- 800,000 a year, four per television.
- Job: anchor one 4×16 tapping screw that holds the rear cover to the front cabinet.
- Datum: the screw's axis, at the seam between the two housings; forward is into the cabinet.
- Cabinet side wall (HIPS): 7 mm from the axis, closing in by 1 in 50 forward. It has a dovetail seat 30 mm high at the wall, with edges at 30 degrees, entered from the rear; a stop lies 20 mm forward.
- Cover: a 10.8 mm socket centres on the boss. The cover's 3 mm wall rests on the boss's end, 12 mm behind the seam.
- Load: 50 N sideways at that end.
- Moulds have no lifters.

A barrel on the screw's axis has to reach a wall only 7 mm away. A solid block would be thick and would sink, so two 2.2 mm legs, each 50 degrees off the shortest line, run to dovetailed feet. The piece is moulded in HIPS, like the wall, so solvent cement can join them.

The feet slide in from the rear up to the stop. Their slanted edges hold them to the wall while the cement sets, but cannot carry the load alone. With the 50 N pulling away from the wall, over 100 N comes on the rear half of the feet and bends the seat's ribs, 1.2 mm thick at the wall, to over 50 MPa, about twice what HIPS bears. So the cement must cover the whole face of each foot on the wall, 8 × 20 mm, where the pull peaks at about 1.2 MPa. It also stops the feet sliding back.

The 10 mm barrel enters the cover's socket with 0.4 mm all round; a 0.8 mm chamfer leads it in. The 3.2 mm pilot takes 13 mm of screw.

With 50 N at the end, 22 mm from the middle of the legs, each leg sees about 7 MPa. A pin from each mould half forms the hole, and both halves pull along it, so no lifter is needed.

The part in CadQuery (millimetres):

```python
"""Cover boss. Its origin lies on the screw, at the seam; two legs with dovetailed feet reach the wall."""

import math
import cadquery as cq

WIDTH = 513
CABINET_WALL = 3.5
DRAFT, LONG_DRAFT, PIN_DRAFT = 1 / 50, 1 / 100, 0.009
BOSS_X = 246
BOSS_D = 10
BOSS_OUT = 12
BOSS_IN = 20
BOSS_FOOT = 30
BOSS_LEG = 2.2
BOSS_PILOT = 3.2
BOSS_REACH, DOVETAIL = WIDTH / 2 - CABINET_WALL - BOSS_X, 30  # to the side wall; angle of the feet's edges


def tan(degrees):
    return math.tan(math.radians(degrees))


def post(diameter, y_from, y_to, draft=DRAFT):
    """A round boss along y that thickens from y_from to y_to, or thins if draft is negative."""
    more = abs(y_to - y_from) * draft
    return (
        cq.Workplane("XZ", origin=(0, y_from, 0))
        .circle(diameter / 2)
        .workplane(offset=y_from - y_to)
        .circle(diameter / 2 + more)
        .loft(ruled=True)
    )


def foot_edge(depth, beyond):
    """A point beyond the slanted edge of a cover boss's foot, at a depth from the side wall."""
    return BOSS_REACH - depth, BOSS_FOOT / 2 - depth * tan(DOVETAIL) + beyond


def foot_outline(less):
    """The foot's outline in x and z, drawn in by less."""
    return [
        (BOSS_REACH - BOSS_LEG + less, BOSS_REACH + less),
        (BOSS_REACH + 1, BOSS_REACH + less),
        foot_edge(-1, -less),
        foot_edge(BOSS_LEG - less, -less),
    ]


less = BOSS_IN * LONG_DRAFT

foot = (
    cq.Workplane("XZ")
    .polyline(foot_outline(0)).close()
    .workplane(offset=-BOSS_IN)
    .polyline(foot_outline(less)).close()
    .loft(ruled=True)
)

leg = (
    cq.Workplane("XZ", origin=(BOSS_REACH, 0, 0))
    .rect(2 * BOSS_REACH, BOSS_LEG)
    .workplane(offset=-BOSS_IN)
    .rect(2 * (BOSS_REACH - less), BOSS_LEG - 2 * less)
    .loft(ruled=True)
    .rotate((0, 0, 0), (0, 1, 0), -50)
)

legs = foot.union(leg)
legs = legs.union(legs.mirror("XY"))

# the side wall, with its draft
wall = (
    cq.Workplane("XY")
    .polyline([
        (BOSS_REACH + DRAFT, -1),
        (BOSS_REACH + 10, -1),
        (BOSS_REACH + 10, BOSS_IN + 1),
        (BOSS_REACH - (BOSS_IN + 1) * DRAFT, BOSS_IN + 1),
    ])
    .close()
    .extrude(BOSS_FOOT, both=True)
)

boss = (
    legs.cut(wall)
    .union(post(BOSS_D, 0, BOSS_IN, -LONG_DRAFT))
    .union(post(BOSS_D, 0, -BOSS_OUT, -LONG_DRAFT))
    .faces("<Y").edges().chamfer(0.8)
    .cut(post(BOSS_PILOT, -BOSS_OUT, 6, -PIN_DRAFT))
    .cut(post(BOSS_PILOT + 1.5, BOSS_IN, 6, -DRAFT))
)

result = boss
```
